Paper dust lies in the open channel of a ball screw stage, and a wiper at each end of the carriage must push it ahead: 4,000 a year. From the screw's axis, the channel is 44 wide with its floor at z -14 and 1.5 mm corners; each wall has ball tracks of R1.65 centred at y 21.76, z -0.04 and -5.96, and between them a groove to y 24.6, z -5.8 to -0.2. The floor has bolt holes with chamfered rims. The 10 mm screw has an open helical groove. The wiper is carried by a steel plate, 1.52 thick and 41.4 x 20.3, with a 12.6 hole round the screw, a 3 mm slit up from it and seven 2.4 keyholes in its edges. M2.5 screws pass at y ±12.7, z 1.5, and a grease fitting at y -7, z 6. Speed is 700 mm/s, and drag comes off the thrust.

Rubber alone would sag at this width, so NBR is moulded round the plate and bonded to it. It fills the keyholes, which keep it from being pulled off the plate's edges. They run straight through, so along the screw only the bond holds it: if that lets go, drag can draw the rubber off the plate. So a sample of each batch is peeled, and the rubber must tear before the bond does.

The body stays 0.4 clear of the channel. Only a lip touches: it follows walls, tracks and floor, slants out 2 mm from the face, thins to 0.6 at its tip, and is drawn 0.1 into the steel. So thin a lip follows the tracks with little force, and it rides over the chamfered bolt holes.

Round the screw a ring 0.5 thick stands 0.1 off the lands. It adds no drag and doesn't wear, but it has no tooth in the groove, so grease must close that path. This is the seal's weak spot. Rubber through the slit joins the ring to the rim.

The mould parts at the end of the lip.

CAD program (build123d, mm):

```python
"""End seal. Rubber, bonded round the seal plate. Origin: on the screw's axis. X is the channel's y, Y its z (up), and Z points along the screw, away from the carriage.
The seal's back, on Z = 0, lies on the carriage's end cap."""

import math
from build123d import *

AXIS_Z = 22.5  # screw axis above the base
CLEAR = {2: 2.2, 2.5: 2.7, 3: 3.4, 5: 5.5}  # clearance holes
RAIL_INSIDE = 44  # between the walls
FLOOR_T, FLOOR_R = 8.5, 1.5
GUIDE_BALL = 3.175  # picked by grade to leave each block between 0.002 of play and 0.004 of preload; the screw's balls are graded too
ROW_Y, ROW_Z = 21.8, (0, -6)  # ball centres
TRACK_R = 1.65  # ground arcs of 0.52 d, which bear 22 kN at rest by ISO 14728; a ball of the middle grade touches rail and block
TRACK_SHIFT = (TRACK_R - GUIDE_BALL / 2) * math.sqrt(0.5)  # from a ball's centre to its track's, in y and in z
MID_Z = sum(ROW_Z) / 2
RELIEF_Y, RELIEF_H = 24.6, 5.6  # groove between a wall's two tracks, for the wheel and the ball retainer
RAIL_TRACKS = [(ROW_Y - TRACK_SHIFT, z - math.copysign(TRACK_SHIFT, z - MID_Z)) for z in ROW_Z]
SCREW_D = 10
PAD_Z = 10.5
DECK_Z = 8.5
CAP_SCREWS = [(-12.7, 1.5), (12.7, 1.5)]
NIPPLE_AT = (-7, 6)
SEAL_T, SEAL_RIM = 1.52, 0.9  # the plate has the seal's whole thickness, so that the cap screws clamp steel
SEAL_GAP, SEAL_CORNER, SEAL_WEB = 0.4, 1.2, 3  # room round the rubber's body; the web joins its rim to the ring on the screw
LIP_H, LIP_ROOT, LIP_T, LIP_PRESS = 2, 0.9, 0.6, 0.1  # a thin lip of 60 Shore A slants out from the face, and is drawn free, this far into the rail
WIPER_T, WIPER_GAP = 0.5, 0.1  # the ring round the screw skims its lands without touching them
SEAL_KEY_D, SEAL_KEY_IN, SEAL_KEY_Y, SEAL_KEY_Z = 2.4, 0.9, (-12, 0, 12), (-8.5, 4.5)  # keyholes in the plate's lower edge and sides hold the rubber to those edges, but not along the screw
SEAL_BOTTOM = FLOOR_T - AXIS_Z + SEAL_GAP
SEAL_PLATE = (RAIL_INSIDE - 2 * (SEAL_GAP + SEAL_RIM), DECK_Z - SEAL_BOTTOM - 2 * SEAL_RIM)
SEAL_PLATE_Z, NIPPLE_NOTCH = (DECK_Z + SEAL_BOTTOM) / 2, 3.3


def turned(points):
    """A solid of revolution about Z through (diameter, z) points."""
    with BuildPart() as solid:
        with BuildSketch(Plane.XZ):
            Polygon(*[(d / 2, z) for d, z in points], align=None)
        revolve(axis=Axis.Z)
    return solid.part


def both_sides(points):
    return [(side * y, z) for side in (-1, 1) for y, z in points]


def rail_shapes(top, grow):
    """The faces that make up the inside of the rail up to the height top, as (y, z), larger all round by grow: channel, relief and four tracks."""
    floor = FLOOR_T - AXIS_Z - grow
    with BuildSketch() as channel:
        with Locations((0, floor)):
            Rectangle(RAIL_INSIDE + 2 * grow, top - floor, align=(Align.CENTER, Align.MIN))
        fillet(channel.vertices().group_by(Axis.Y)[0], FLOOR_R + grow)
    with BuildSketch() as relief:
        with Locations((0, MID_Z)):
            Rectangle(2 * (RELIEF_Y + grow), RELIEF_H + 2 * grow)
    with BuildSketch() as track:
        Circle(TRACK_R + grow)
    return [channel.face(), relief.face(), *[Pos(at) * track.face() for at in both_sides(RAIL_TRACKS)]]


def rail_room(top, grow=0.0):
    with BuildSketch() as room:
        add(rail_shapes(top, grow))
    return room.sketch


def rail_flare(top, start, end, length):
    """The inside of the rail, growing from start at z = 0 to end at z = length."""
    with BuildPart() as flare:
        for low, high in zip(rail_shapes(top, start), rail_shapes(top, end)):
            loft([low, Pos(0, 0, length) * high], ruled=True)
    return flare.part


def nipple_notch():
    """In the upper edge of a seal plate; the mould keeps it free of rubber."""
    with BuildSketch() as notch:
        with Locations((NIPPLE_AT[0], NIPPLE_AT[1] + NIPPLE_NOTCH / 2)):
            SlotCenterToCenter(NIPPLE_NOTCH, NIPPLE_NOTCH, rotation=90)
        with Locations((0, SEAL_PLATE_Z)):
            Rectangle(*SEAL_PLATE, mode=Mode.INTERSECT)
    return notch.sketch


SEAL_KEYS = [*[(y, SEAL_PLATE_Z - SEAL_PLATE[1] / 2 + SEAL_KEY_IN) for y in SEAL_KEY_Y], *both_sides([(SEAL_PLATE[0] / 2 - SEAL_KEY_IN, z) for z in SEAL_KEY_Z])]


def make_seal_plate():
    """The steel core of an end seal, from z = 0 up."""
    with BuildPart() as plate:
        with BuildSketch():
            with Locations((0, SEAL_PLATE_Z)):
                RectangleRounded(*SEAL_PLATE, SEAL_CORNER)
            add(nipple_notch(), mode=Mode.SUBTRACT)
            Circle(SCREW_D / 2 + SEAL_GAP + SEAL_RIM, mode=Mode.SUBTRACT)
            Rectangle(SEAL_WEB, DECK_Z, align=(Align.CENTER, Align.MIN), mode=Mode.SUBTRACT)
            with Locations(*CAP_SCREWS):
                Circle(CLEAR[2.5] / 2, mode=Mode.SUBTRACT)
            with Locations(*SEAL_KEYS):
                Circle(SEAL_KEY_D / 2, mode=Mode.SUBTRACT)
        extrude(amount=SEAL_T)
    return plate.part


def lip_hollow():
    """The room within an end seal's lip, open at the top."""
    with BuildPart() as hollow:
        with Locations((0, 0, SEAL_T)):
            add(rail_flare(PAD_Z, -SEAL_GAP - LIP_ROOT, LIP_PRESS - LIP_T, LIP_H))
    return hollow.part


def seal_room():
    """An end seal with its plate, as the mould shapes it: the body, the lip on its outer face, and the ring round the screw."""
    with BuildPart() as seal:
        extrude(rail_room(DECK_Z, -SEAL_GAP), amount=SEAL_T)
        with Locations((0, 0, SEAL_T)):
            add(rail_flare(DECK_Z, -SEAL_GAP, LIP_PRESS, LIP_H))
        add(lip_hollow(), mode=Mode.SUBTRACT)
        body, ring = SCREW_D + 2 * SEAL_GAP, SCREW_D + 2 * WIPER_GAP
        add(turned([(0, 0), (body, 0), (ring, SEAL_T - WIPER_T), (ring, SEAL_T), (0, SEAL_T)]), mode=Mode.SUBTRACT)
        with Locations(*CAP_SCREWS):
            Hole(CLEAR[2.5] / 2)
        extrude(nipple_notch(), amount=SEAL_T, mode=Mode.SUBTRACT)
    return seal.part


with BuildPart() as seal:
    add(seal_room())
    add(make_seal_plate(), mode=Mode.SUBTRACT)

result = seal.part
```
